The last thing to touch the floor behind our scrubbing robot is this wiper. It gathers the water that a suction slot ahead of it then lifts, and it should wipe at least 600 mm straight across.

It lies against the rear edge of a curved aluminium body: an arc of 512 mm radius, reaching 36.6° to each side of the middle, from 30 to 50 mm above the floor. An M4 screw passes through at 35° on each side, 40 mm above the floor, and a thin steel band, 24 to 50 mm up, presses the wiper on from behind. In work the body sinks up to 4 mm, and the whole tool weighs on the floor with 85 N.

Water, detergent and grit wear it, so cleaners must change it quickly. One per machine, 600 a year plus spares.

Wiping a rough floor dry takes soft rubber that bends and springs back, so this is natural rubber. A strip cut flat from 4 mm sheet needs no mould, and it takes the body's curve when the band draws it in.

It is 50 mm high, from the floor to the body's top. The band leaves 24 mm free below it, so the edge can lay over when the body sinks 4 mm.

It reaches 41° to each side, about 39 mm past the body's ends, and wipes 677 mm across. The loose ends guide water inward in bends.

There are only two holes, 4.5 mm, at 35°; the band does the rest, which makes changing quick. They lie symmetrically, so a worn blade can be turned back to front and offers a second fresh edge. On average the edge carries at most 85 N / 735 mm, about 0.12 N per millimetre.

CAD program (CadQuery, mm):

```python
"""Rear blade."""

import math
import cadquery as cq

SIDES = (1, -1)
CLEAR = {3: 3.4, 4: 4.5, 5: 5.5, 6: 6.6, 8: 9}


def sin(a):
    return math.sin(math.radians(a))


def cos(a):
    return math.cos(math.radians(a))


ARC_Y = -104
ARC_R = 512
BLADE_TURN = 41
BLADE_HIGH = 50
BODY_Z = 30
REAR_BLADE_T = 4
BAND_T = 1.5
HOOK_TURN = 35


def arc_point(r, turn):
    return (r * sin(turn), ARC_Y + r * cos(turn))


def on_arc(r, turn, z=0):
    """The upright plane that touches the arc there: z points aft."""
    return cq.Plane((*arc_point(r, turn), z), (-cos(turn), sin(turn), 0), (sin(turn), cos(turn), 0))


SCREW_Z = (BODY_Z + BLADE_HIGH) / 2
HOOKS = [on_arc(ARC_R + REAR_BLADE_T + BAND_T, s * HOOK_TURN, SCREW_Z) for s in SIDES]

OUTER_R = ARC_R + REAR_BLADE_T

blade = (
    cq.Workplane("XY")
    .moveTo(*arc_point(ARC_R, -BLADE_TURN))
    .threePointArc(arc_point(ARC_R, 0), arc_point(ARC_R, BLADE_TURN))
    .lineTo(*arc_point(OUTER_R, BLADE_TURN))
    .threePointArc(arc_point(OUTER_R, 0), arc_point(OUTER_R, -BLADE_TURN))
    .close()
    .extrude(BLADE_HIGH)
)

for hook in HOOKS:
    blade = blade.cut(cq.Workplane(hook).circle(CLEAR[4] / 2).extrude(8, both=True))

result = blade
```
